Laboratories trim a pipette by moving its first plunger stop 1 mm up or down, and this part is the adjustable seat for that stop. Heights are from the floor of the housing, which has an M15 × 1 inner thread from 4.5 to 12.5 mm and a 15.4 mm bore above it. A sprung sleeve pushes up with 7 to 11 N: its 10.2 mm flange must be stopped at 11.2 mm in the middle setting, while its 8.6 mm body passes through and slides. A window 8 mm wide, from 12.7 to 15.7 mm, admits a small screwdriver from the side. The plunger's tube, 13.8 mm across inside at its mouth, comes down to 19 mm. The setting must not wander in use, and a 2 mm rubber cord, 1.5 mm long, is available as a brake. Quantity: 20,000 a year, from a moulder that cuts its threads on a lathe.

Access is only from the side, so the screw is turned like a gear. Sixteen flutes round its neck face the window, and a screwdriver pushes them along one by one. With a 1 mm pitch each flute moves the stop 0.06 mm. The neck is 5.5 mm high, to stay behind the window as the screw rises and sinks.

The thread is 5.5 mm long. Inside it a pocket takes the sleeve's flange against a seat, and above that an 8.8 mm bore guides the sleeve for about 10 mm.

The rubber cord sits in a side hole in the thread. The hole's floor end, 1.8 mm, grips it; the mouth widens to 3.2 mm, because rubber that is pressed by the housing's thread needs room to bulge.

PPS with 40% glass is stiff and holds its size. The blank is moulded with flutes and hole, and the thread is then turned. The 11.2 mm collar on top is what the lathe holds, and it fits inside the plunger's tube.

The part in CadQuery (millimetres):

```python
"""Calibration screw. It sets the height of the first stop, 1 mm either way. Through the housing's window, a small screwdriver pushes its flutes round, 0.04 ml each.
A rubber plug in its thread keeps it from wandering.
It is drawn upright from its underside, which lies 6.5 mm above the housing's floor in the middle setting. GUIDE_Z, the housing's underside, and TRIM_Z count from the pipette's lower end"""

import cadquery as cq

DRAFT = 0.55
GUIDE_Z = 151.5
GUIDE_FLOOR = 2
TRIM_Z, TRIM_THREAD, TRIM_L, TRIM_NECK, TRIM_NECK_R, TRIM_COLLAR, TRIM_BORE, TRIM_FLUTES = 160, 15, 5.5, 5.5, 6.7, 4, 8.8, 16
PLUG_D = 2
PLUG_Y = 6.1
PLUG_GRIP = 0.5
PLUG_ROOM = 3.2
BLOW_SPRING_L = 10
BLOW_FLANGE = 1.2
BLOW_FLANGE_R = 5.1
TRIM_SEAT = GUIDE_Z + GUIDE_FLOOR + BLOW_SPRING_L + BLOW_FLANGE - TRIM_Z


def plug_hole():
    """Its floor end grips the plug; its wider mouth takes the rubber that the housing's thread presses aside"""
    grip = cq.Workplane("XZ", origin=(0, PLUG_Y, TRIM_L / 2)).circle(PLUG_D / 2 - 0.1).extrude(-TRIM_THREAD)
    mouth = cq.Workplane("XZ", origin=(0, PLUG_Y + PLUG_GRIP, TRIM_L / 2)).circle(PLUG_ROOM / 2).extrude(-TRIM_THREAD)
    return grip.union(mouth)


r, top, pocket = TRIM_THREAD / 2, TRIM_L + TRIM_NECK, BLOW_FLANGE_R + 0.2
body = (
    cq.Workplane("XZ")
    .polyline([
        (pocket + 0.05, 0), (r - 0.6, 0), (r, 0.6), (r, TRIM_L), (TRIM_NECK_R, TRIM_L), (TRIM_NECK_R - 0.06, top),
        (5.6, top), (5.57, top + TRIM_COLLAR), (TRIM_BORE / 2 + 0.1, top + TRIM_COLLAR),
        (TRIM_BORE / 2, TRIM_SEAT), (pocket, TRIM_SEAT),
    ])
    .close()
    .revolve(360, (0, 0, 0), (0, 1, 0))
)
flutes = (
    cq.Workplane("XY", origin=(0, 0, top))
    .polarArray(TRIM_NECK_R + 0.05, 0, 360, TRIM_FLUTES)
    .rect(2, 1.3)
    .extrude(-TRIM_NECK, taper=DRAFT)
)

result = body.cut(plug_hole()).cut(flutes)
```
